Each end of a pneumatic piston's stroke is cushioned by one of these pads, 8,000 a year in all, absorbing 0.2 J while up to 412 N of air thrust and load weight keeps pushing. The pad's back rests on a 19.5 mm piston in a 20 mm greased barrel; there a collar 8.5 mm across and 1 mm high passes through it, and a 10 mm rod shoulder or an M6 nut, 11.5 mm over its corners, sits on the collar. The pad lands on a flat cover face 19 mm across, where the bore round it widens to 21 mm. In the middle of that face is the rod's bush or, for the nut, an opening 12.5 mm across and 4.5 mm deep. The pad must stop the piston in less than 2 mm, at up to 60 °C; when the stroke reverses, air has to get between pad and cover.

The pad has to be stiff, because it has under 2 mm in which to stop. NBR of 90 Shore A tolerates grease, and compression moulding gives the whole shape in one step, with the mould parting at the flat back.

The pad is 19 mm across and 2.5 mm thick. Its back is a 1 mm web with an 8.5 mm hole, trapped under the shoulder or nut, so it needs no glue. Above the web a 12.5 mm opening clears the nut's corners.

Three radial grooves, 2 mm wide and 0.8 mm deep, let air in behind a pad resting on its cover. They leave 141 mm² of face. At an estimated 1,200 N/mm, the energy and the push would squeeze it 1.0 mm at 1.2 kN. But rubber keeps its volume, and the pad's 452 mm³ fill the 21 mm bore between piston and cover at about 0.9 mm. The pad stiffens before that, so it stops the piston sooner, but with more than 1.2 kN. That stiffness has to be tested, in a 21 mm bore, and the peak force measured.

The model, in CadQuery:

```python
"""Cushion pad."""

import cadquery as cq

PAD_D, PAD_T = 19, 2.5  # 90 Shore A, an estimated 1200 N/mm while it has room to bulge
COLLAR_D, COLLAR_L = 8.5, 1  # the pad's web lies round it, caught by the rod's shoulder or the nut
PAD_GROOVES, PAD_GROOVE_W, PAD_GROOVE_DEPTH = 3, 2, 0.8  # let air behind a pad that rests on its cover
NUT_ROOM = 12.5  # clears the nut's corners; the cover facing the nut has the same opening

result = (
    cq.Workplane("XY")
    .circle(PAD_D / 2)
    .extrude(PAD_T)
    .faces(">Z")
    .workplane()
    .cboreHole(COLLAR_D, NUT_ROOM, PAD_T - COLLAR_L)
    .faces(">Z")
    .workplane()
    .polarArray(PAD_D / 2, 0, 360, PAD_GROOVES)
    .rect(PAD_D / 2, PAD_GROOVE_W)
    .cutBlind(-PAD_GROOVE_DEPTH)
)
```
